Grease must stay in the hub and slush out of it, at both ends of the gear. I'd like one seal that serves either end.

Take the seat's back wall as datum. The gear's flat end face is 5.6 to 6.0 mm away, depending on how the gear floats. One seat is a 52.4 mm bore in iron with a 42.5 mm hole in its back wall. The other is a pressed steel cover, 52.6 mm inside, with a 0.9 mm corner radius and a 44 mm hole. On the gear's face the lip may use the ring between 42.5 and 47 mm diameter; at one end a 48.6 mm rim rises 2.6 mm round it. A 41.3 mm camshaft passes through and must not be touched.

The gear turns only half a degree at a time. Surplus grease has to get out along the shaft's splines. Two per adjuster, 120,000 a year.

With so little turning, wear hardly matters; the seal has to keep pressing while the gear floats. A plain rubber ring squeezed lengthwise does that without a spring. It is 6.6 mm high, so it is squeezed by 0.6 to 1.0 mm over the whole range.

A heel of 52.4 mm diameter and 2.2 mm height locates it in either seat, and its back edge is rounded by 0.9 mm to lie in the cover's corner. Above the heel the body narrows to 48 mm, which clears the edge of the gear's ring. The lip is about 1.6 mm wide with rounded edges.

The bore is 43.6 mm, more than 1 mm clear of the camshaft all round, which leaves surplus grease a way out.

Nitrile rubber stands the grease. The ring is compression moulded, with the mould parted at the heel so that no flash lies on the lip.

The part in CadQuery (millimetres):

```python
"""Face seal. Its heel, at z = 0, lies in the retainer's raised ring or the housing's seat; its lip presses on the gear's end."""

import cadquery as cq

SEAL_D = 52.4
RIM_BORE = 44
SEAL_H, SEAL_HEEL, LIP_D = 6.6, 2.2, 48


def turned(points, rounds=()):
    """A body of revolution about z from (radius, z) corners; rounds: (corner's number, radius)."""
    section = cq.Sketch().polygon([*points, points[0]])
    for corner, radius in rounds:
        nearest = cq.selectors.NearestToPointSelector((*points[corner], 0))
        section = section.reset().vertices(nearest).fillet(radius)
    return cq.Workplane("XZ").placeSketch(section.reset()).revolve(360, (0, 0, 0), (0, 1, 0))


bore, r, lip = RIM_BORE / 2 - 0.2, SEAL_D / 2, LIP_D / 2

result = turned([(bore, 0), (r, 0), (r - 0.1, SEAL_HEEL), (lip, SEAL_HEEL), (lip - 0.1, SEAL_H - 2.5), (bore + 1.7, SEAL_H), (bore + 0.1, SEAL_H)], [(1, 0.9), (3, 0.5), (4, 1), (5, 0.4), (6, 0.4)])
```
